Inside a manipulator's pillar, a rotary air union turns with the arm while its outer half must stand still. This part links that half to the pillar's cover. Distances run outward from the slewing axis.

- Inner end: a flat on the union at 26 mm, with an M8 thread 17 mm deep.
- Outer end: a 3 mm steel cover with its outer face at 103 mm. It holds a rubber grommet of 15 mm bore, whose lip stands out 2.5 mm.
- The union must be free to float a little, so nothing may clamp it to the cover.
- Load: seal drag, taken as 5 Nm at most, which is about 50 N at the cover.
- It must come out from outside with a spanner. We need 120 a year.

A plain sleeve over a long M8 bolt does the job. The bolt clamps the sleeve to the union only, and the sleeve's outer end floats in the grommet.

The length is 80 mm, so the sleeve ends at 106 mm, half a millimetre beyond the grommet's lip. The bolt's head therefore never pinches the rubber. An M8 × 90 bolt leaves 10 mm of thread in the union.

The outside is 16 mm, a stock size of bright bar that needs no turning and sits 1 mm tight in the 15 mm rubber. The bore is 9 mm. Bending is 50 N × 75 mm over 362 mm³, or 10 MPa, so strength doesn't choose the steel. Free-cutting 11SMnPb30 drills cleanly through 80 mm. The ends are faced and lightly chamfered, and zinc keeps off rust.

CAD program (CadQuery, mm):

```python
"""Union stay. z = 0 is the end on the union's flat, 26 mm from the slewing axis, and z points outward."""

import cadquery as cq

CLEAR = {4: 4.5, 5: 5.5, 6: 6.6, 8: 9, 10: 11, 12: 13.5, 16: 17.5, 20: 22}
PILLAR = 200
STAY_D = 16
UNION_FLAT = 26
HATCH_T = 3
STAY_L = PILLAR / 2 + HATCH_T + 3 - UNION_FLAT

outside = STAY_D
inside = CLEAR[8]
length = STAY_L
edge = 0.3

ring = (
    cq.Workplane("XY")
    .circle(outside / 2)
    .circle(inside / 2)
    .extrude(length)
    .edges("%CIRCLE")
    .chamfer(edge)
)

result = ring
```
